Two of these carry a robot's mop as it slides 50 mm sideways, 400,000 pieces a year. Distances are from the left lug's outer face. The lugs belong to the plastic chassis, have 6.04 mm bores and stand from 0 to 4 mm and from 162 to 166 mm. A zinc saddle runs between them on two eyes with 6.1 mm bores, about 100 mm apart. The piece goes in from the right, through all four holes in turn, and must come to rest at a definite depth, where it is glued into the lugs. Wiring passes about 4 mm outside the right lug, and the chassis roof on which the lugs stand lies 3.6 mm below the axis of their bores. If the lift motor stalls while pressing the mop down, the more heavily loaded piece takes 45 N across its length. Water drips here.

The worst load, taken as if it acted at the middle of the 158 mm between the lugs, bends a 6 mm rod with 45 × 158 / 4 / 21.2 = 84 MPa. It sags 45 × 158³ / (48 × 193,000 × 63.6) = 0.30 mm. The two eyes spread the load, so the real figures are lower, and the saddle won't bind.

Stainless 304 is for the water. Drawn rod already has the diameter and finish that the eyes need, so a wire machine only straightens it, cuts it, points one end and heads the other.

The shank is 168 mm long and passes the left lug by 2 mm. A 0.8 mm chamfer at its tip finds the four holes. The head is 2 mm thick: 7 mm across for 1.2 mm, then a chamfered end that starts at 6 mm. It stops on the right lug, 2 mm short of the wiring and 0.1 mm above the roof, and the glue keeps it from sliding back out.

CAD program (CadQuery, mm):

```python
"""Guide rod. Its point finds the eyes, and its head stops on the right lug.

It is drawn along z, with its head at the top; the left lug's outer face is at z = -60.
"""

import cadquery as cq

MOP_STROKE = 50
ROD_D = 6
SADDLE_X = (-54, 50)

ROD_X, ROD_HEAD, ROD_CHAMFER = (SADDLE_X[0] - 8, SADDLE_X[1] + MOP_STROKE + 6), (7, 2), 0.8

(x0, x1), (d, high), r = ROD_X, ROD_HEAD, ROD_D / 2

result = (
    cq.Workplane("XZ")
    .polyline([
        (0, x0),
        (r - ROD_CHAMFER, x0),
        (r, x0 + ROD_CHAMFER),
        (r, x1),
        (d / 2, x1),
        (d / 2, x1 + high - ROD_CHAMFER),
        (r, x1 + high - ROD_CHAMFER),
        (r - ROD_CHAMFER, x1 + high),
        (0, x1 + high),
    ])
    .close()
    .revolve(360, (0, 0, 0), (0, 1, 0))
)
```
